- An ornament on a toy kart's mock engine: an upright pipe that a hose visibly leaves. Nothing flows.
- Datum: the foot of a stud on the engine's flat top. The stud is 4.85 mm across and 1.7 high, and must hold the piece by friction.
- A second, equal pipe stands on the next stud, 8 mm to the side. Two more rows of studs stand behind, at the same pitch.
- The hose is soft rubber, 5 mm outside and 2.5 bore. It leaves level and to the rear, and is pushed on and pulled off by a child.
- Height available: 20.8 mm, which brings the kart to its full 56.
- Loads: the pull of the bent hose and the odd knock.
- 400,000 a year.

The neighbour 8 mm away limits the radius to just under 4 mm, so the widest point, a shoulder above the foot, is 7.8 mm across.

The foot is 6.8 mm with a 5 mm bore, which alone would be loose on the stud. Three ribs, 1 mm wide, reach in to 4.8 mm and grip by 0.05. Between them the 0.9 mm wall can bend, so it does not have to stretch all round.

Above it rises a 3.9 mm stem to 20.8 mm, with fine grooves at foot and tip so that it reads as engine hardware.

The spigot points to the rear at 9.8 mm, which holds the hose's underside at 7.3, clear of the studs and the shoulder. It is 2.6 mm thick with a 3.1 mm barb, both over the hose's bore, and a tapered end to start it.

ABS, injection moulded. The parting runs through the spigot so that the barb releases, and a slide cores the foot.

The part in FreeCAD (millimetres):

```python
"""Nozzle."""

import FreeCAD as App
import Part
from FreeCAD import Vector

PITCH, GAP = 8, 0.2
UNIT = PITCH - GAP
SOCKET = 4.8  # across the inner faces of the ribs, 0.05 tight on the stud
BARREL = 6.8
LEAD_IN = 0.2
NOZZLE_H, NOZZLE_D, FOOT_RINGS, TIP_RINGS = 20.8, 3.9, (2.2, 3.2, 4.2), (14.4, 15.2, 16, 16.8)
FOOT_BORE, SOCKET_H, SPIGOT, BARB, SPIGOT_Z, SPIGOT_ROOT, SPIGOT_L = 5, 4.6, 2.6, 3.1, 9.8, 3, 7
HOSE_BORE = 2.5


def turned(*outline):
    """A body of revolution about z, from its corners (radius, z)."""
    points = [Vector(x, 0, z) for x, z in outline]
    face = Part.Face(Part.makePolygon(points + points[:1]))
    return face.revolve(Vector(0, 0, 0), Vector(0, 0, 1), 360)


r, foot = NOZZLE_D / 2, BARREL / 2
outline = [(FOOT_BORE / 2, 0), (foot, 0), (foot, 4.8), (UNIT / 2, 5), (UNIT / 2, 5.8), (r, 6.2),
           (r, NOZZLE_H - 0.4), (r - 0.4, NOZZLE_H), (0, NOZZLE_H), (0, SOCKET_H), (1.6, SOCKET_H), (FOOT_BORE / 2, 2)]

# three narrow ribs grip the stud
rib = Part.makeBox(0.8, 1, 3, Vector(SOCKET / 2 - 0.4, -0.5, 0)).cut(Part.makeCylinder(SOCKET / 2, 3))
ribs = [rib.rotated(Vector(0, 0, 0), Vector(0, 0, 1), angle) for angle in (0, 120, 240)]
nozzle = turned(*outline).multiFuse(ribs).removeSplitter()

for radius, heights in ((foot, FOOT_RINGS), (r, TIP_RINGS)):
    for z in heights:
        nozzle = nozzle.cut(Part.makeTorus(radius, 0.22, Vector(0, 0, z)))

spigot = (
    turned((0, 0), (1.7, 0), (1.7, SPIGOT_ROOT), (SPIGOT / 2, SPIGOT_ROOT), (SPIGOT / 2, SPIGOT_L - 1.5),
           (BARB / 2, SPIGOT_L - 1.5), (HOSE_BORE / 2 - LEAD_IN, SPIGOT_L), (0, SPIGOT_L))
    .rotated(Vector(0, 0, 0), Vector(0, 1, 0), -90)
    .translated(Vector(0, 0, SPIGOT_Z))
)

result = nozzle.fuse(spigot).removeSplitter()
Part.show(result)
```
